Carries a motor-driven prosthetic thumb and lets it swing 68° by hand, from beside the palm to opposite it. 300 a year; sweat.

- Datum: the swing shaft's axis; x from the face of a fixed detent plate; angles from the thumb's side (mm).
- Shaft: 4 mm diameter up to x = 14.5, then a 5 mm shoulder.
- Thumb: flat sides 19.2 apart, centred 5.4 off the axis, toward 90°. Two 3 mm pins on each side: it turns on those at x 19.3, 33.2 out, and its drive links on those at x 24.3, 23.9 out.
- Four 3.5 mm balls run on the plate at radius 5.2, at 69.5°, 249.5°, 12.5° and 192.5°. Behind each is a spring 9.5 long and 3.5 across. At rest the last two balls stand 0.7 higher.
- Fixed 4 mm stop dowel at radius 9, reaching x = 4. Seen from the bracket it moves from 165° to 97°.
- A knock of 60 N, about 87 from the axis, ends on the dowel.

The knock decides the material: 60 N x 87 mm / 9 mm = 580 N on the dowel, close to the shaft. 7075-T6 takes it in a small section. The end view is milled first, then the side view from both sides.

The hub is 14.4 mm long and runs directly on the 4 mm shaft. Two horns reach round the dowel's path, and a slot 4.4 mm deep between them clears the dowel. Its ends are the stops, at 165° and 97°.

Four blind holes of 3.6 mm hold balls and springs. Two are 0.7 mm deeper, to match the balls that stand higher. At radius 5.2 mm they leave 1.4 mm to the shaft's bore and 1.2 mm to the hub's outside.

Two cheeks, 2.7 mm thick and 19.4 mm apart, take the thumb with 0.1 mm of play at each side. Their pin holes are 0.02 mm under size, so the pins are pressed in and stand still; the thumb and its links turn on them.

CAD program (CadQuery, mm):

```python
"""Thumb bracket. x runs along the swing shaft's axis, and the detent plate's face lies at x = 7.5; y points to 0 degrees, z to 90."""

import math
import cadquery as cq

PRESS = 0.02  # a pin's or shaft's press hole is reamed so much under size
PIVOT = 3  # the thumb's pins
WALL_X = 6.5
SIDE_PLAY = 0.1
SWING_START = 15
SWING_RANGE = 68
THUMB_AT = (20.3, 24.6, 5.4)
THUMB_OPEN = 31
THUMB_PIVOT = (10, 4)
ANCHOR = (9.5, -6.5)
THUMB_FLAT = 9.6
CHEEK_T = 2.7
CHEEK_EYE = 3.4
SWING_SHAFT = 4
SWING_HUB = 8.2
SWING_X = (7.6, 22)
SWING_WEB = 11.2
DETENT_PLATE_T = 1
DETENT_R = 5.2
DETENT_SEAT = 2.8
DETENT_BALL = 3.5
DETENT_TURN = 69.5
PINCH = 57
DETENT_WIRE = 0.7
DETENT_FITTED = 9.5
SWING_STOP_R = 9
SWING_STOP_TURN = 180
STOP_PIN = (4, 10)
STOP_NOTCH = 4.4
HORN = 6.3
HORN_R = 4
HORN_TURN = 15
THUMB_ON_SWING = cq.Location(THUMB_AT, (0, 0, 1), THUMB_OPEN)


def slab(plane, points, low, high):
    """A polygon drawn in plane, extruded from low to high along its normal; a third number in a point rounds that corner."""
    base = cq.Workplane(plane).workplane(offset=low)
    body = base.polyline([p[:2] for p in points]).close().extrude(high - low)
    for p in points:
        if len(p) > 2:
            middle = base.plane.toWorldCoords((p[0], p[1], (high - low) / 2)).toTuple()
            body = body.edges(cq.selectors.NearestToPointSelector(middle)).fillet(p[2])
    return body


def polar(radius, turn):
    return radius * math.cos(math.radians(turn)), radius * math.sin(math.radians(turn))


def horn(turn, low, high):
    """The hub's and a horn's circles and their common tangents."""
    lean = math.degrees(math.acos((SWING_HUB - HORN_R) / HORN))
    cx, cy = polar(HORN, turn)

    def tip(angle):
        dx, dy = polar(HORN_R, angle)
        return cx + dx, cy + dy

    return (
        cq.Workplane("YZ", origin=(low, 0, 0))
        .moveTo(*polar(SWING_HUB, turn + lean))
        .threePointArc(polar(SWING_HUB, turn + 180), polar(SWING_HUB, turn - lean))
        .lineTo(*tip(turn - lean))
        .threePointArc(tip(turn), tip(turn + lean))
        .close()
        .extrude(high - low)
    )


CHEEK_Z = THUMB_FLAT + SIDE_PLAY


def on_swing(point):
    p = (THUMB_ON_SWING * cq.Location((point[0], point[1], 0))).toTuple()[0]
    return p[0], p[1]


DETENT_FACE = WALL_X + DETENT_PLATE_T
DETENT_DROP = (DETENT_BALL - math.sqrt(DETENT_BALL ** 2 - DETENT_SEAT ** 2)) / 2
DETENT_SPOTS = [(polar(DETENT_R, DETENT_TURN - behind + side), lift) for behind, lift in ((0, 0), (PINCH, DETENT_DROP)) for side in (0, 180)]
DETENT_BALL_X = DETENT_FACE + DETENT_BALL / 2 - DETENT_DROP
DETENT_SPRING_X = DETENT_BALL_X + math.sqrt(DETENT_BALL ** 2 - (DETENT_BALL - 2 * DETENT_WIRE) ** 2) / 2

x0, x1 = SWING_X
mid, out = THUMB_AT[2], CHEEK_Z + CHEEK_T
(px, py), (qx, qy) = on_swing(THUMB_PIVOT), on_swing(ANCHOR)
beside = SWING_STOP_TURN - SWING_START
opposed, notch = beside - SWING_RANGE, STOP_PIN[0] + 0.06

end = [(0, -SWING_HUB), (SWING_WEB, mid - out), (45, mid - out), (45, mid - CHEEK_Z), (SWING_WEB, mid - CHEEK_Z, 3), (SWING_WEB, mid + CHEEK_Z, 3), (45, mid + CHEEK_Z), (45, mid + out),
       (SWING_WEB - 1, mid + out, 3), (1, SWING_HUB - 1), (0, 0)]
plan = [(x0, -12), (x1, -12), (x1, SWING_WEB + 2, 4.2), (qx + CHEEK_EYE + 1.6, qy - 1.6, CHEEK_EYE), (px + 1.6, py + CHEEK_EYE + 2.6, CHEEK_EYE), (px - 6, py - 1, 5), (x0 + 5, SWING_WEB + 3, 5), (x0, SWING_WEB - 2, 3)]
bracket = (
    slab("YZ", end, x0, 45)
    .union(horn(beside + HORN_TURN, x0, 45))
    .union(horn(opposed - HORN_TURN, x0, 45))
    .edges("|X")
    .edges(cq.selectors.NearestToPointSelector(((x0 + 45) / 2, 3, SWING_HUB + 1.5)))
    .fillet(4.2)
    .intersect(slab("XY", plan, -20, 30))
)

face = cq.Workplane("YZ", origin=(x0, 0, 0))
bracket = bracket.cut(face.circle(SWING_SHAFT / 2).extrude(x1 - x0))

# the stop pin meets its ends
inner, outer, halfway = SWING_STOP_R - notch / 2, SWING_STOP_R + notch / 2, (opposed + beside) / 2
stops = (
    cq.Workplane("YZ", origin=(x0, 0, 0))
    .moveTo(*polar(inner, opposed))
    .threePointArc(polar(inner, halfway), polar(inner, beside))
    .lineTo(*polar(outer, beside))
    .threePointArc(polar(outer, halfway), polar(outer, opposed))
    .close()
    .extrude(STOP_NOTCH)
)
for turn in (beside, opposed):
    stops = stops.union(
        cq.Workplane("YZ", origin=(x0, 0, 0))
        .pushPoints([polar(SWING_STOP_R + 1.5, turn)])
        .slot2D(3 + notch, notch, turn)
        .extrude(STOP_NOTCH)
    )
bracket = bracket.cut(stops)

bracket = bracket.cut(
    cq.Workplane("XY", origin=(0, 0, -20))
    .pushPoints([(px, py), (qx, qy)])
    .circle((PIVOT - PRESS) / 2)
    .extrude(50)
)
for at, lift in DETENT_SPOTS:
    bracket = bracket.cut(
        cq.Workplane("YZ", origin=(x0, 0, 0))
        .pushPoints([at])
        .circle((DETENT_BALL + 0.1) / 2)
        .extrude(DETENT_SPRING_X + lift + DETENT_FITTED - x0)
    )

result = bracket
```
